- Carries the rotor and propeller of a drone motor. 4,000 a year.
- Heights in mm from the motor's mounting face.
- Bearings with 4 mm bores: 1.5 to 5.5 and 12.7 to 16.7. The rotor must slide out of both by hand for repair.
- An M2.5 screw, 5 long, with a 0.5 washer under the lower bearing's inner ring, holds the shaft against 16 N of upward pull.
- On the upper bearing lie a 0.3 shim and an O-ring of 1.5 cord, to be squeezed by 0.35 from above.
- Rotor hub: bore 5.5, from 19 to 24, pressed on from above.
- Propeller: 7 high on the hub, bore 5.05, with an M5 lock nut 6.5 high. Two thread pitches should show.
- A crash puts 100 N sideways on the nut's top, at 37.5.
- 30,000 rpm, outdoors.

The crash sets the material. From the nut's top to the middle of the upper bearing is 22.8 mm, so the 4 mm journal sees 100 x 22.8 / 6.2 = 370 MPa. Quenched and tempered 42CrMo4, with 750 MPa yield, takes that twice over. Bare, it would rust outdoors and stick in the bearings, so the piece is plated with black nickel; the diameters below hold over the plating.

The piece is turned from bar. The journal is 3.986 mm across, a sliding fit in both bearings. It ends level with the lower bearing's underside, where a tapped hole takes the M2.5 screw.

A 7 mm collar does two jobs. Its lower face, at 18.15 mm, squeezes the O-ring by the required 0.35 mm. Its upper face, at 19 mm, stops the rotor's hub, so that tightening the propeller nut pulls the hub home. A 0.4 mm radius eases the corner under the collar.

The hub seat is 5.53 mm, a press fit of 0.03 mm. Above it a 5 mm stud for the M5 thread rises to 39.5 mm, 2 mm above the nut.

The model, in build123d:

```python
"""Motor shaft. Quenched and tempered steel, 750 MPa yield: a knock of 100 N on the nut puts 370 MPa on the journal. M5 at the top, tapped M2.5 at the foot."""

from build123d import *

SEAT_Z = 24
SHAFT_PRESS = 0.03
BEARING_BORE = 4
BEARING_W = 4
BEARING_Z = (1.5, 12.7)
TUBE_TOP = BEARING_Z[1] + BEARING_W
LEAD_IN = 0.3  # chamfer at the journal's lower end
HUB_Z = 19
HUB_BORE = 5.5
PROP_SHAFT = 5
COLLAR_D, JOURNAL_R = 7, 0.4
JOURNAL = BEARING_BORE - 0.014  # f6: the bell slides out of both bearings by hand
O_RING_CORD = 1.5
O_RING_SQUEEZE = 0.35
SHIM_T = 0.3
SHAFT_Z = BEARING_Z[0]
COLLAR_Z = TUBE_TOP + SHIM_T + O_RING_CORD - O_RING_SQUEEZE
SHAFT_SCREW, SHAFT_TAP, SHAFT_DRILL, SHAFT_CORE = 2.5, 5.5, 7.5, 2.05
HUB_H = 7
NUT_H, SHAFT_OUT = 6.5, 2  # the thread stands two pitches out of the nylon insert
SHAFT_TOP = SEAT_Z + HUB_H + NUT_H + SHAFT_OUT


def rounded(corners):
    """A face through corners (x, y, radius)."""
    with BuildSketch() as shape:
        area = sum(a[0] * b[1] - b[0] * a[1] for a, b in zip(corners, corners[1:] + corners[:1]))
        Polygon(*[c[:2] for c in (corners if area > 0 else corners[::-1])], align=None)
        for x, y, r in corners:
            if r:
                fillet(shape.vertices().sort_by_distance((x, y, 0))[0], r)
    return shape.sketch


def half_section(points):
    """The face (radius, z) that is revolved about z."""
    return Plane.XZ * rounded([(*p, 0)[:3] for p in points])


journal, seat, stud = JOURNAL / 2, (HUB_BORE + SHAFT_PRESS) / 2, PROP_SHAFT / 2
with BuildPart() as shaft:
    revolve(half_section([(0, SHAFT_Z + SHAFT_DRILL + 0.6), (SHAFT_CORE / 2, SHAFT_Z + SHAFT_DRILL), (SHAFT_CORE / 2, SHAFT_Z + SHAFT_TAP), (SHAFT_SCREW / 2, SHAFT_Z + SHAFT_TAP),
                          (SHAFT_SCREW / 2, SHAFT_Z + 0.1), (SHAFT_SCREW / 2 + 0.1, SHAFT_Z), (journal - LEAD_IN, SHAFT_Z), (journal, SHAFT_Z + LEAD_IN),
                          (journal, COLLAR_Z, JOURNAL_R), (COLLAR_D / 2, COLLAR_Z), (COLLAR_D / 2, HUB_Z), (seat, HUB_Z), (seat, SEAT_Z - 0.6), (stud, SEAT_Z - 0.1),
                          (stud, SHAFT_TOP - 0.6), (stud - 0.6, SHAFT_TOP), (0, SHAFT_TOP)]), Axis.Z)

result = shaft.part
```
